- The hub joins a robot's turning table to the output of its waist reducer, and houses the first gear pair.
- Heights are from the reducer's output face, radii from the waist axis.
- Reducer output: Ø340, with twelve M12 screws at radius 148 that come up through it and reach 20 past its face. They stand in three groups, centred 60°, 180° and 300° from the motor's direction, at ±9° and ±27° in each.
- Table: a flat steel plate, underside at 70.
- Centre gear: Ø240, from 27.5 to 57.5.
- Motor pinion: Ø72, its axis at radius 150. It ends at 60.5 above, and its end screw reaches down to 12.5.
- Outside, a skirt of Ø495 bore surrounds the hub, and the moving block of the hard stop fits between them.
- Loads: 15,200 N m tilting when the arm runs into its stop, 7,800 N m about the axis, and 66 kN from the moving block in a crash. Greased gears inside.
- 40 a year.

Torque passes by friction. Twelve M12 of class 10.9, at about 60 kN each, hold 12 × 60 × 0.15 × 0.148 = 16 kN m against 7.8.

The hub is turned from a rolled S235 ring, Ø430 and 75 high. A recess of Ø340.15 × 5 centres it on the output. Above that the bore is Ø250, which clears the centre gear by 5 mm all round. A milled pocket of Ø84 takes the pinion with 6 mm round it. The pocket breaks into the bore, so that the gears can mesh, and leaves 23 mm of wall outside. Its floor at height 8 lies 4.5 under the pinion's screw.

The M12 threads are 23 deep and blind, and their groups keep clear of the pocket. Hub and table are welded together first and stress-relieved; then the seat is skimmed, held by screws through three sunk holes that the reducer covers.

The part in CadQuery (millimetres):

```python
"""Waist hub. Z is the waist axis and starts at the floor; the reducer's output face, the brief's zero, lies at z = 295."""

import math
import cadquery as cq

DRILL_POINT = math.tan(math.radians(31))  # height of a 118 degree point for each mm of radius
SEAT_PLAY = 0.15  # between a reducer's pilot and its seat


def polar(r, angle):
    """A point at radius r about the waist axis."""
    return r * math.cos(math.radians(angle)), r * math.sin(math.radians(angle))


def turned(points):
    """A solid turned about Z from its half section, as (radius, height)."""
    return cq.Workplane("XZ").polyline(points).close().revolve(360, (0, 0, 0), (0, 1, 0))


WAIST_CARRIER_D = 340
WAIST_CARRIER_TOP = 295
TABLE_UNDER = 365
WAIST_HUB_D = 430
WAIST_HUB_BORE = 250
EDGE = 1
MODULE = 3
PINION_TEETH = 22
WHEEL_TEETH = 78
WAIST_MOTOR_R = MODULE * (PINION_TEETH + WHEEL_TEETH) / 2
WAIST_MOTOR_AT = (-0.8 * WAIST_MOTOR_R, 0.6 * WAIST_MOTOR_R)
PINION_POCKET_D, PINION_POCKET_FLOOR = 84, 303
WAIST_MOTOR_ANGLE = math.degrees(math.atan2(WAIST_MOTOR_AT[1], WAIST_MOTOR_AT[0]))
WAIST_HUB_CLAMPING = [polar(148, WAIST_MOTOR_ANGLE + a) for a in (42, 162, 282)]
WAIST_CARRIER_BOLTS = [polar(148, WAIST_MOTOR_ANGLE + group + k) for group in (60, 180, 300) for k in (-27, -9, 9, 27)]

# Ring with the reducer's seat in its underside
outer, seat, bore = WAIST_HUB_D / 2, (WAIST_CARRIER_D + SEAT_PLAY) / 2, WAIST_HUB_BORE / 2
bottom = WAIST_CARRIER_TOP - 5
hub = turned([
    (outer - EDGE, bottom), (outer, bottom + EDGE),
    (outer, TABLE_UNDER - EDGE), (outer - EDGE, TABLE_UNDER),
    (bore + EDGE, TABLE_UNDER), (bore, TABLE_UNDER - EDGE),
    (bore, WAIST_CARRIER_TOP + EDGE), (bore + EDGE, WAIST_CARRIER_TOP),
    (seat, WAIST_CARRIER_TOP),
    (seat, bottom + EDGE), (seat + EDGE, bottom),
])

# Pinion pocket, open to the table
pocket = (
    cq.Workplane("XY", origin=(0, 0, PINION_POCKET_FLOOR))
    .center(*WAIST_MOTOR_AT)
    .circle(PINION_POCKET_D / 2)
    .extrude(TABLE_UNDER - PINION_POCKET_FLOOR)
)
hub = hub.cut(pocket)

# Through holes with sunk mouths for the screws that hold the ring while its seat is skimmed; the mating face covers them
clamp_r, sink_r, sink_depth = 6.6 / 2, 15 / 2, 8
clamp_depth = TABLE_UNDER - WAIST_CARRIER_TOP
clamping_hole = turned([
    (0, 0), (sink_r, 0), (sink_r, sink_depth),
    (clamp_r, sink_depth + (sink_r - clamp_r) * DRILL_POINT),
    (clamp_r, clamp_depth), (0, clamp_depth),
]).val()

# Blind M12 holes for the carrier's screws
thread_r, core_r = 12 / 2, 10.3 / 2
thread_depth, core_depth = 23, 28
tapped_hole = turned([
    (0, 0), (thread_r, 0), (thread_r, thread_depth),
    (core_r, thread_depth), (core_r, core_depth),
    (0, core_depth + core_r * DRILL_POINT),
]).val()

carrier_face = cq.Workplane("XY", origin=(0, 0, WAIST_CARRIER_TOP))
hub = hub.cut(carrier_face.pushPoints(WAIST_HUB_CLAMPING).eachpoint(lambda loc: clamping_hole.moved(loc), True))
hub = hub.cut(carrier_face.pushPoints(WAIST_CARRIER_BOLTS).eachpoint(lambda loc: tapped_hole.moved(loc), True))

result = hub
```
